A bookcase in a heated classroom needs one shelf at mid-height, 500 a year, to carry 25 kg of files spread evenly and sag no more than 4 mm when first loaded. The sides are 849 mm apart, and a rail runs between them behind the shelf. Taking the rail's front face at mid-width as datum, a future door limits the shelf to 348.5 mm forward; two supports on each side stand 49 and 301 mm forward, and two more on the rail stand 140 mm to either side of the middle. Every support is 5 mm thick, 13 mm wide and 22.5 mm long, with a ribbed 5 mm peg rising 7 mm, 16 mm out from the face that carries it.

Resting on its side supports alone, an 18 mm MDF shelf would sag about 5.4 mm under 284 N, its own weight included. That is over the limit, so it also uses the two supports on the rail. I estimate under 4 mm with them, still to be tested.

All six supports sit in pockets 5 mm deep and 14 mm wide, open to the shelf's ends and rear edge. The underside stays flush, and the shelf simply pushes down onto the pegs. The peg holes stop 5 mm below the top face.

The board is melamine-faced and routed to 848 x 345.5 mm. That gives 0.5 mm of play at each side and at the rail, and room for 2 mm of front edging just short of the door.

The model, in CadQuery:

```python
"""Upper shelf, its underside at z = 0. The rail's front face is at y = 162, mid-width at x = 0, and forward is -Y."""

import cadquery as cq

WIDTH = 891
BOARD = 18
EDGING = 2
OVERHANG = 3                  # of the horizontal panels, all round
OPENING_W = WIDTH - 2 * (OVERHANG + BOARD)
LOWER = 0
UPPER = 1
LEFT = -1
RIGHT = 1
BACK_Y = {UPPER: 180, LOWER: 170}             # inner faces of the backs; the rail stands against the upper one
PLAY = 0.5
RAIL_FACE = BACK_Y[UPPER] - BOARD
SYSTEM_D = 5
SHELF_L, SHELF_FRONT = OPENING_W - 2 * PLAY, -186
SHELF_REAR = {LOWER: BACK_Y[LOWER], UPPER: RAIL_FACE - PLAY}
SUPPORT_Y = (-139, 113)
RAIL_SUPPORT_X = (-140, 140)                                  # the rail carries the upper shelf's rear edge
POCKET_W, SUPPORT_IN, PEG_H = 14, 16, 7                       # a shelf is pushed down on its supports' locking pegs
PEG_DEPTH = SYSTEM_D + PEG_H + 2 * PLAY                       # from the shelf's underside
SEATS = {LOWER: [(hand * OPENING_W / 2, y, -hand, 0) for hand in (LEFT, RIGHT) for y in SUPPORT_Y]}
SEATS[UPPER] = SEATS[LOWER] + [(x, RAIL_FACE, 0, -1) for x in RAIL_SUPPORT_X]
PEG_HOLES = {m: [(x + u * SUPPORT_IN, y + v * SUPPORT_IN) for x, y, u, v in seats] for m, seats in SEATS.items()}

module = UPPER

shelf = cq.Workplane("XY", origin=(0, SHELF_FRONT + EDGING, 0)).box(
    SHELF_L, SHELF_REAR[module] - SHELF_FRONT - EDGING, BOARD, centered=(True, False, False)
)

# The supports lie flush in pockets
for x, y, u, v in SEATS[module]:
    pocket = (
        cq.Workplane("XY")
        .center(x, y)
        .slot2D(2 * SUPPORT_IN + POCKET_W, POCKET_W, 90 if v else 0)
        .extrude(SYSTEM_D)
    )
    shelf = shelf.cut(pocket)

pegs = cq.Workplane("XY").pushPoints(PEG_HOLES[module]).circle(SYSTEM_D / 2).extrude(PEG_DEPTH)
shelf = shelf.cut(pegs)

result = shelf
```
